A bench rack for magnetic bead separation needs a stand, 400 a year, that carries the magnets, guides a lift-off tube holder and leaves the beads visible. From the footprint's centre at bench level, 10.4 mm tubes hang down to z = 10.5 at x = ±9.5, ±28.5 and ±47.5, y = ±13.5; beside each, two 10 x 5 mm disc magnets lie at z = 18.5 and 35.5 with their backs at y = ±2.5, while the holder rests at z = 53, its 6.5 mm legs reaching 52 mm down at x = ±64, y = ±20, and two 3 x 3 mm magnets at x = ±64, y = 0 have their tops at z = 52.5. The space is 160 x 60 mm, the surroundings are 4 to 40 °C with soapy water and ethanol splashes, and with its 70 g of discs the stand must outweigh a 2.2 N upward pull.

Light around the tubes and modest numbers point to cast acrylic, milled from one block and polished; a mould would not pay, and these thick sections would sink. Ethanol crazes acrylic that milling and polishing have left stressed, so the stand must be annealed at about 80 °C and cooled slowly after polishing, before the magnets are glued in; splashes should still be wiped off soon.

A 12 mm wall takes discs in both faces, in pockets 3.5 mm deep with a 5 mm web between. The bays beside it are open, so a cutter reaches the pockets and the user sees the beads. Their inside corners are 5.5 mm in radius for the milling cutter.

The floor is 11 mm thick, for weight. With the discs the stand weighs 199 + 70 = 269 g, or 2.6 N against the 2.2 N pull. Troughs 2 mm deep give the tubes 1.5 mm of clearance.

The leg bores guide at 7 mm in the top 8 mm and open to 7.5 mm below, so a slightly tilted holder binds less readily. They go through, so they drain. The end blocks are 12.5 mm thick, leaving 1.75 mm between bore and bay.

The model, in CadQuery:

```python
"""Base."""

import cadquery as cq

WIDTH = 52  # of the base
COLUMNS = 6
PITCH = 19
LEG_PITCH_X, LEG_PITCH_Y = 128, 40
SCALLOPS, SCALLOP_PITCH, SCALLOP_R, SCALLOP_DEPTH, SCALLOP_BLEND = 4, 22.5, 12, 4, 5  # finger grips
EDGE_BREAK = 0.4
GLUE_PLAY = 0.1  # on the diameter of each magnet's seat
BASE_L, BASE_H, BASE_CORNER_R = 142, 53, 3
END_T, WALL_T, FLOOR_T = 12.5, 12, 11
BAY_L, BAY_R, BAY_LIP_R = BASE_L - 2 * END_T, 5.5, 1.5  # the open bay on each side of the wall
TROUGH_W, TROUGH_DEPTH = 13.5, 2  # clears the tubes' skirts
BORE_D, BORE_LEAD = 7, 0.5  # the bores go through, so that they drain
LAND_L, RELIEF_D = 8, 7.5  # each bore guides in a short land and is wider below, so that the holder may rock a little
MAGNET_D = 10
MAGNET_SEAT = 3.5
MAGNET_HEIGHTS = (18.5, 35.5)
CATCH_D = 3
CATCH_SEAT = 3.5
COLUMN_X = [(i - (COLUMNS - 1) / 2) * PITCH for i in range(COLUMNS)]
LEGS = [(i * LEG_PITCH_X / 2, j * LEG_PITCH_Y / 2) for i in (-1, 1) for j in (-1, 1)]
CATCHES = [(i * LEG_PITCH_X / 2, 0) for i in (-1, 1)]
MAGNETS = [(x, z) for z in MAGNET_HEIGHTS for x in COLUMN_X]
MAGNET_Y = WALL_T / 2 - MAGNET_SEAT


def scalloped_outline(length, corner):
    """Plan of the floor."""
    return (
        cq.Sketch()
        .rect(length, WIDTH)
        .rarray(SCALLOP_PITCH, WIDTH + 2 * (SCALLOP_R - SCALLOP_DEPTH), SCALLOPS, 2)
        .circle(SCALLOP_R, mode="s")
        .reset()
        .vertices("not (>X or <X)")
        .fillet(SCALLOP_BLEND)
        .reset()
        .vertices(">X or <X")
        .fillet(corner)
        .reset()
    )


def upright_outline():
    """Plan of the magnet wall with its two end blocks."""
    bay_y = (WALL_T + WIDTH) / 2
    return (
        cq.Sketch()
        .rect(BASE_L, WIDTH)
        .push([(0, -bay_y), (0, bay_y)])
        .rect(BAY_L, WIDTH, mode="s")
        .reset()
        .vertices("not (>Y or <Y)")
        .fillet(BAY_R)
        .reset()
        .vertices("(>Y or <Y) exc (>X or <X)")
        .fillet(BAY_LIP_R)
        .reset()
        .vertices(">X or <X")
        .fillet(BASE_CORNER_R)
        .reset()
    )


floor = cq.Workplane("XY").placeSketch(scalloped_outline(BASE_L, BASE_CORNER_R)).extrude(FLOOR_T)
uprights = cq.Workplane("XY").placeSketch(upright_outline()).extrude(BASE_H)
base = floor.union(uprights).faces(">Z or <Z").edges().chamfer(EDGE_BREAK)

troughs = (
    cq.Workplane("XY", origin=(0, 0, FLOOR_T - TROUGH_DEPTH))
    .rarray(1, WALL_T + TROUGH_W, 1, 2)
    .rect(BAY_L, TROUGH_W)
    .extrude(TROUGH_DEPTH)
    .edges("|Z")
    .fillet(BAY_R)
)
base = base.cut(troughs)

base = (
    base.faces(">Z")
    .workplane(origin=(0, 0, BASE_H))
    .pushPoints(LEGS)
    .cskHole(BORE_D, BORE_D + 2 * BORE_LEAD, 90)
    .faces(">Z")
    .workplane(origin=(0, 0, BASE_H))
    .pushPoints(CATCHES)
    .hole(CATCH_D + GLUE_PLAY, CATCH_SEAT)
)

relief = (
    cq.Workplane("XZ")
    .polyline(
        [
            (0, 0),
            (RELIEF_D / 2, 0),
            (RELIEF_D / 2, BASE_H - LAND_L),
            (0, BASE_H - LAND_L + 0.3 * RELIEF_D),  # the drill's point
        ]
    )
    .close()
    .revolve(360, (0, 0, 0), (0, 1, 0))
)
for x, y in LEGS:
    base = base.cut(relief.translate((x, y, 0)))

for side in (-1, 1):
    seats = (
        cq.Workplane("XZ")
        .workplane(offset=side * MAGNET_Y)
        .pushPoints(MAGNETS)
        .circle((MAGNET_D + GLUE_PLAY) / 2)
        .extrude(side * MAGNET_SEAT)
    )
    base = base.cut(seats)

result = base
```
